The rear shell of a large sculpted head is bolted to its steel frame at three points. The same part serves all three.
- Shell side: an aluminium pad 50 mm across with an M8 thread, its axis level. The bolt carries a 23 mm washer, and flat shims go between pad and bracket.
- Frame side: a level steel surface to weld to. In two places it is a floor plate; in the third it is the top of a 40 mm square tube that ends 103 mm short of the bolting face.
- The welded frame may lie 3 mm off in any direction across the bolt.
- Load: 500 N square to the shell, taken by one point at worst.
- Indoors, painted. Three a year.

The tube sets the proportions. The leg is 40 mm wide like the tube and 140 mm long, which bridges the gap and still leaves about 47 mm lying on the tube for the weld.

The part is a right angle in 5 mm S235, laser cut and bent once. The bolt sits 42 mm above the welded face, so 500 N makes 21 N m. On a 40 x 5 mm section, 167 mm³, that is 126 MPa, about half of yield.

A 14 mm hole gives the M8 bolt 3 mm each way, and the 23 mm washer still covers it at the limit. The upright flange is 52 mm long with 8 mm corners. Errors along the bolt are left to the shims.

The part in build123d (millimetres):

```python
"""Skull bracket."""

import functools
import math
from bisect import bisect
from build123d import *

BOND = 0.2
FACE_WALL = 6
FACE_EQUATOR = 100  # y at which the rows are widest
FACE_ROWS = [  # z, front y, half width, fullness across, fullness in depth
    (738, -330, 133, 2.5, 2.5), (752, -458, 193, 2.5, 2.7), (791, -496, 242, 2.45, 2.85), (852, -512, 280, 2.4, 3.05),
    (931, -544, 319, 2.4, 3.1), (1021, -597, 372, 2.5, 3.25), (1128, -644, 439, 2.6, 3.6), (1246, -678, 496, 2.65, 3.75),
    (1369, -699, 536, 2.7, 3.8), (1493, -716, 558, 2.7, 3.6), (1612, -755, 571, 2.7, 3.35), (1737, -815, 593, 2.65, 3.15),
    (1866, -839, 619, 2.6, 3.0), (2001, -834, 632, 2.6, 2.8), (2136, -810, 617, 2.65, 2.65), (2265, -773, 574, 2.7, 2.55),
    (2380, -722, 510, 2.7, 2.5), (2470, -632, 432, 2.7, 2.45), (2530, -505, 345, 2.7, 2.4), (2562, -320, 240, 2.65, 2.4)]
FACE_SWELLS = [  # x, z, half width, half height, rise
    (290, 1555, 160, 110, -112), (150, 1560, 70, 90, -22),  # eye socket, its inner corner
    (0, 840, 110, 55, 22), (0, 1218, 62, 52, 14), (92, 1186, 38, 44, 44), (58, 1146, 28, 18, -14),  # chin, nose tip, wing, nostril
    (0, 1085, 20, 36, -6), (205, 1018, 40, 34, -8)]  # philtrum, corner of the mouth
NOSE_ROWS = [(1060, 0, 70), (1100, 3, 70), (1135, 24, 72), (1170, 68, 72), (1215, 101, 70), (1260, 106, 68), (1320, 94, 66),
             (1400, 68, 64), (1500, 36, 64), (1600, 9, 66), (1680, 0, 70), (1740, 0, 70)]  # z, rise, half width
EYE_X, EYE_Z, EYE_HALF, EYE_OPEN, EYE_SLANT = 320, 1566, 142, 54, 0.28
EYEBALL, LID_STEP, LID_SOFT, LID_FOLD = (100, 70, 36), 11, 11, (44, 18, -5)  # half width, half height, rise; above the lid, half height, rise
MOUTH_Z, MOUTH_HALF, MOUTH_SMILE = 988, 190, 30
LIPS = [(42, 30, 27), (0, 17, -7), (-46, 32, 25)]  # above the mouth's line, half height, rise
CROWN_WALL, CROWN_EQUATOR, CROWN_FULL, CROWN_ORIGIN = 5, 1950, 2.37, 2400
CROWN_ROWS = [(-845, 2075, 150), (-790, 2243, 297), (-700, 2409, 422), (-570, 2543, 526), (-400, 2669, 610), (-200, 2765, 662),
              (0, 2799, 680), (200, 2769, 666), (380, 2665, 606), (520, 2502, 510), (610, 2300, 385), (660, 2098, 230)]  # y, top z, half width
CROWN_RETURN = [(-850, 24), (-620, 35), (-200, 43), (300, 70), (660, 42)]
SIDE_WALL = 5
SIDE_AT, SIDE_TURN, SIDE_RISE, SIDE_SPIN = (470, -310, 2440), 25, 36, -35  # the side panel's own plane
SIDE_TOP, SIDE_SLOPES, SIDE_RADII, SIDE_TWIST = 42, (-0.05, 0.06), (540, 660), 2350
FLANGE_TOP, FLOOR_T = 1550, 4
SKULL_WALL = 5
SKULL_HALF = 370
SKULL_RIM = 60
SKULL_BACK = 480
SKULL_DRAFT = 7
TUBE = (40, 3, 6)
BEAM_LENGTH = 300
CHEEK_Z, BROW_Z, FOREHEAD_Z, TOP_Z, NAPE_Z, CROWN_Z = 1260, 1920, 2220, 2460, 2180, 2600  # middle of each tube
PAD_H = 30
PAD_SHIM = 2
PEG = (12, 22, 2)
PEG_PLAY = 0.3
VEE_RISE = 8
BRACKET_W, BRACKET_T, BRACKET_FLANGE, BRACKET_HOLE_AT, BRACKET_HOLE, BRACKET_SLOT = 40, 5, 52, 32, 14, 8.5
BRACKET_LEGS = {"jaw": 40, "cheek": 220, "brow": 200, "forehead": 150, "temple": 150, "vertex": 240, "ear side": 240, "crown front": 170, "crown rear": 120,
                "crown flank": 160, "skull": 140, "face peg": 150, "side peg": 170}
SLOTTED_KINDS = ("ear side", "crown front", "crown rear")


def sin(a):
    return math.sin(math.radians(a))


def cos(a):
    return math.cos(math.radians(a))


def tan(a):
    return math.tan(math.radians(a))


def bell(d, half):
    return math.exp(-(d / half) ** 2)


def fair(rows, knots=None):
    """A fair curve (natural cubic spline) through rows of sizes, as a function of the knots; these are 0, 1, 2 ... if left out."""
    knots = knots or range(len(rows))
    steps = [b - a for a, b in zip(knots, knots[1:])]
    bends = []
    for column in zip(*rows):
        upper, right = [0], [0]
        for i in range(1, len(steps)):
            pivot = 2 * (steps[i - 1] + steps[i]) - steps[i - 1] * upper[-1]
            kink = 6 * ((column[i + 1] - column[i]) / steps[i] - (column[i] - column[i - 1]) / steps[i - 1])
            upper.append(steps[i] / pivot)
            right.append((kink - steps[i - 1] * right[-1]) / pivot)
        bend = [0]
        for u, r in zip(upper[::-1], right[::-1]):
            bend.insert(0, r - u * bend[0])
        bends.append(bend)

    def at(s):
        i = min(max(bisect(knots, s) - 1, 0), len(steps) - 1)
        t = (s - knots[i]) / steps[i]
        return [(1 - t) * a + t * b - t * (1 - t) * ((2 - t) * m[i] + (1 + t) * m[i + 1]) * steps[i] ** 2 / 6 for a, b, m in zip(rows[i], rows[i + 1], bends)]
    return at


def solve(f, low, high):
    """Where f changes sign between low and high."""
    start = f(low) > 0
    for _ in range(44):
        middle = (low + high) / 2
        low, high = (middle, high) if (f(middle) > 0) == start else (low, middle)
    return low


def under(skin, u, v, depth):
    """The point at that depth under a skin, and the skin's outward normal there."""
    normal = (skin(u + 1e-4, v) - skin(u - 1e-4, v)).cross(skin(u, v + 1e-4) - skin(u, v - 1e-4))
    normal = (normal * 1e6).normalized()
    return skin(u, v) - normal * depth, normal


def rounded(corners):
    """A flat face through corners (x, y, radius)."""
    points, edges = [Vector(c[0], c[1]) for c in corners], []
    arcs = [bend(points[i - 1], p, points[(i + 1) % len(points)], corners[i][2]) for i, p in enumerate(points)]
    for before, arc in zip(arcs[-1:] + arcs, arcs):
        edges.append(Edge.make_line(before[-1], arc[0]))
        if len(arc) == 3:
            edges.append(Edge.make_three_point_arc(*arc))
    face = Face(Wire(edges))
    return face if face.normal_at().Z > 0 else -face


def bend(a, b, c, radius):
    """Start, middle and end of the arc that rounds the corner b."""
    u, w = (a - b).normalized(), (c - b).normalized()
    half = u.get_angle(w) / 2
    return [b + u * (radius / tan(half)), b + (u + w).normalized() * (radius / sin(half) - radius), b + w * (radius / tan(half))] if radius else [b]


def both(half):
    """A symmetric outline from its right half."""
    return half + [(-c[0], *c[1:]) for c in half[::-1] if c[0]]


face_row, nose_row = fair(FACE_ROWS), fair([r[1:] for r in NOSE_ROWS], [r[0] for r in NOSE_ROWS])


def face_relief(x, z):
    """How far nose, eyes and lips stand before the plain egg."""
    rise = sum(h * bell(z - sz, b) * sum(bell(x - at, a) for at in {sx, -sx}) for sx, sz, a, b, h in FACE_SWELLS)
    nose, half = nose_row(min(max(z, NOSE_ROWS[0][0]), NOSE_ROWS[-1][0]))
    rise += nose * bell(x, half)
    along = abs(x) - EYE_X
    up = z - EYE_Z - EYE_SLANT * along
    lid = math.hypot(up, LID_SOFT) - EYE_OPEN * (1 - (along / EYE_HALF) ** 2) - LID_SOFT / 2
    rise += EYEBALL[2] * bell(along, EYEBALL[0]) * bell(up, EYEBALL[1]) - LID_STEP * (1 - math.tanh(lid / LID_SOFT)) / 2
    rise += LID_FOLD[2] * bell(up - EYE_OPEN * (1 - (along / EYE_HALF) ** 2) - LID_FOLD[0], LID_FOLD[1]) * bell(along, EYE_HALF)
    full = bell(x * x / MOUTH_HALF, 0.75 * MOUTH_HALF)
    above, thin = z - MOUTH_Z - MOUTH_SMILE * (1 - bell(x, 0.8 * MOUTH_HALF)), 0.55 + 0.45 * bell(x, 0.7 * MOUTH_HALF)
    return rise + full * sum(h * thin * bell(above - at * thin, b) for at, b, h in LIPS)


def face_skin(u, v):
    z, front, half, n, m = face_row(v * (len(FACE_ROWS) - 1))
    across = sin(84 * (0.72 * u + 0.28 * u ** 3))
    x = half * across
    return Vector(x, FACE_EQUATOR + (front - FACE_EQUATOR) * (1 - abs(across) ** n) ** (1 / m) - face_relief(x, z), z)


crown_row, crown_return = (fair([r[1:] for r in rows], [r[0] for r in rows]) for rows in (CROWN_ROWS, CROWN_RETURN))


def crown_skin(x, y):
    top, half = crown_row(y)
    return Vector(x, y, CROWN_EQUATOR - CROWN_ORIGIN + (top - CROWN_EQUATOR) * max(1 - abs(x / half) ** CROWN_FULL, 0) ** (1 / CROWN_FULL))


SIDE_PLANE = Plane(SIDE_AT, (sin(SIDE_TURN), cos(SIDE_TURN), 0), (cos(SIDE_RISE) * cos(SIDE_TURN), -cos(SIDE_RISE) * sin(SIDE_TURN), sin(SIDE_RISE)))
SIDE_PLANE = Plane(SIDE_PLANE.location * Rot(0, 0, SIDE_SPIN))


def side_skin(x, y):
    return Vector(x, y, SIDE_TOP + SIDE_SLOPES[0] * x + SIDE_SLOPES[1] * y - x * x / (2 * SIDE_RADII[0]) - y * y / (2 * SIDE_RADII[1]) + x * y / SIDE_TWIST)


SKULL_FOOT = FLANGE_TOP + FLOOR_T
SKULL_DEPTH = SKULL_BACK - SKULL_RIM


def pierced(outline, *openings):
    """A flat face less its openings: each a diameter or a shape, and its places."""
    with BuildSketch() as sketch:
        add(outline)
        for shape, places in openings:
            with Locations(*places):
                add(shape, mode=Mode.SUBTRACT) if isinstance(shape, Face) else Circle(shape / 2, mode=Mode.SUBTRACT)
    return sketch.face()


def rectangle(width, height, radius=0, at=(0, 0)):
    return rounded([(at[0] + x * width / 2, at[1] + y * height / 2, radius) for x, y in ((1, -1), (1, 1), (-1, 1), (-1, -1))])


def lip(width, length, radius):
    return rounded(both([(width / 2, 0, 0), (width / 2, length, radius)]))


def slot(length, width, angle=0):
    with BuildSketch() as sketch:
        SlotOverall(length, width, rotation=angle)
    return sketch.face()


def folded(thickness, base, folds=()):
    """Sheet from its flat base and its folds: (middle of the edge, way outward, angle, width, flange). The inside radius is one thickness."""
    with BuildPart() as part:
        extrude(base, thickness, dir=(0, 0, 1))
        for at, way, angle, width, flange in folds:
            axis = Axis((0, 0, 2 * thickness if angle > 0 else -thickness), (math.copysign(1, angle), 0, 0))
            with Locations(Location(at, way - 90)):
                add(Solid.revolve(Plane.XZ * rectangle(width, thickness, at=(0, thickness / 2)), abs(angle), axis))
                add(Solid.extrude(flange, (0, 0, thickness)).rotate(axis, abs(angle)))
    return part.part


TUBE_HALF = TUBE[0] / 2
JAW_Z = CHEEK_Z - TUBE_HALF - BEAM_LENGTH


def mount(spot, level, top):
    """Where a bracket that is bent up (1) or down (-1) from that level meets a shell along spot(0 to 1): its bend, its plane, and that of its flange's outer face."""
    def bracket(t):
        at, normal = spot(t)
        back, out, up = at - normal * (BOND / 2 + PAD_H + PAD_SHIM), Vector(normal.X, normal.Y).normalized(), Vector(0, 0, top)
        angle, radius = 90 + top * math.degrees(math.asin(normal.Z)), 2 * BRACKET_T
        origin = back - out * (radius * sin(angle) + BRACKET_HOLE_AT * cos(angle)) - up * (radius * (1 - cos(angle)) + BRACKET_HOLE_AT * sin(angle))
        return angle, Plane(origin, out.cross(up), up), Plane(back, out.cross(up), normal)
    return bracket(solve(lambda t: bracket(t)[1].origin.Z - level, 0, 1))


def on_shell(skin, wall, first, last, place=Plane.XY):
    """Seats for a pad inside a shell, between two (u, v)."""
    def spot(t):
        at, normal = under(skin, *(a + t * (b - a) for a, b in zip(first, last)), wall)
        return place.from_local_coords(at), place.from_local_coords(normal) - place.origin
    return spot


@functools.cache
def mounts():
    """Each kind of bracket, on the left side or on the centre line."""
    crown = Plane.XY.offset(CROWN_ORIGIN)
    wall = lambda at, normal: lambda t: (Vector(*at, 3000 * t), Vector(normal))
    skull_x = SKULL_HALF - SKULL_WALL / cos(SKULL_DRAFT) - SKULL_DEPTH / 2 * tan(SKULL_DRAFT)
    return {
        "jaw": mount(on_shell(face_skin, FACE_WALL, (0.55, 0.1), (0.55, 0.25)), JAW_Z, -1),
        "cheek": mount(on_shell(face_skin, FACE_WALL, (0.5, 0.3), (0.5, 0.45)), CHEEK_Z + TUBE_HALF, 1),
        "brow": mount(on_shell(face_skin, FACE_WALL, (0.52, 0.6), (0.52, 0.75)), BROW_Z + TUBE_HALF, 1),
        "forehead": mount(on_shell(face_skin, FACE_WALL, (0.5, 0.7), (0.5, 0.82)), FOREHEAD_Z - TUBE_HALF, -1),
        "temple": mount(on_shell(side_skin, SIDE_WALL, (-150, -120), (-150, 150), SIDE_PLANE), TOP_Z + TUBE_HALF + BRACKET_T, -1),
        "vertex": mount(on_shell(side_skin, SIDE_WALL, (170, -50), (170, 200), SIDE_PLANE), TOP_Z - TUBE_HALF, -1),
        "ear side": mount(on_shell(side_skin, SIDE_WALL, (120, -200), (120, 50), SIDE_PLANE), FOREHEAD_Z + TUBE_HALF, 1),
        "crown front": mount(on_shell(crown_skin, CROWN_WALL, (0, -680), (0, -200), crown), CROWN_Z - TUBE_HALF, -1),
        "crown rear": mount(on_shell(crown_skin, CROWN_WALL, (0, 170), (0, 540), crown), CROWN_Z - TUBE_HALF, -1),
        "crown flank": mount(on_shell(crown_skin, CROWN_WALL, (200, 0), (600, 0), crown), CROWN_Z - TUBE_HALF, -1),
        "skull": mount(wall((skull_x, SKULL_RIM + SKULL_DEPTH / 2), (cos(SKULL_DRAFT), sin(SKULL_DRAFT), 0)), SKULL_FOOT, 1),
        "nape": mount(wall((0, SKULL_BACK - SKULL_WALL), (0, 1, 0)), NAPE_Z + TUBE_HALF, 1),
        "face peg": mount(on_shell(face_skin, FACE_WALL, (0.72, 0.7), (0.72, 0.86)), FOREHEAD_Z + TUBE_HALF, 1),
        "side peg": mount(on_shell(side_skin, SIDE_WALL, (0, -120), (0, 150), SIDE_PLANE), TOP_Z + TUBE_HALF + BRACKET_T, -1)}


def bracket_flange(kind):
    if kind == "face peg":
        root, top = BRACKET_HOLE_AT - PEG[0] / 2 / sin(45), BRACKET_HOLE_AT + VEE_RISE
        return rounded(both([(BRACKET_W / 2, 0, 0), (BRACKET_W / 2, top, 1), (top - root, top, 1), (0, root, 3)]))
    hole = PEG[0] + PEG_PLAY if kind == "side peg" else slot(BRACKET_HOLE, BRACKET_SLOT, 90) if kind in SLOTTED_KINDS else BRACKET_HOLE
    return pierced(lip(BRACKET_W, BRACKET_FLANGE, 8), (hole, [(0, BRACKET_HOLE_AT)]))


def bracket_blank(kind):
    leg = BRACKET_LEGS[kind]
    return BRACKET_T, rectangle(BRACKET_W, leg, at=(0, -leg / 2)), [((0, 0), 90, mounts()[kind][0], BRACKET_W, bracket_flange(kind))]


result = folded(*bracket_blank('skull'))
```
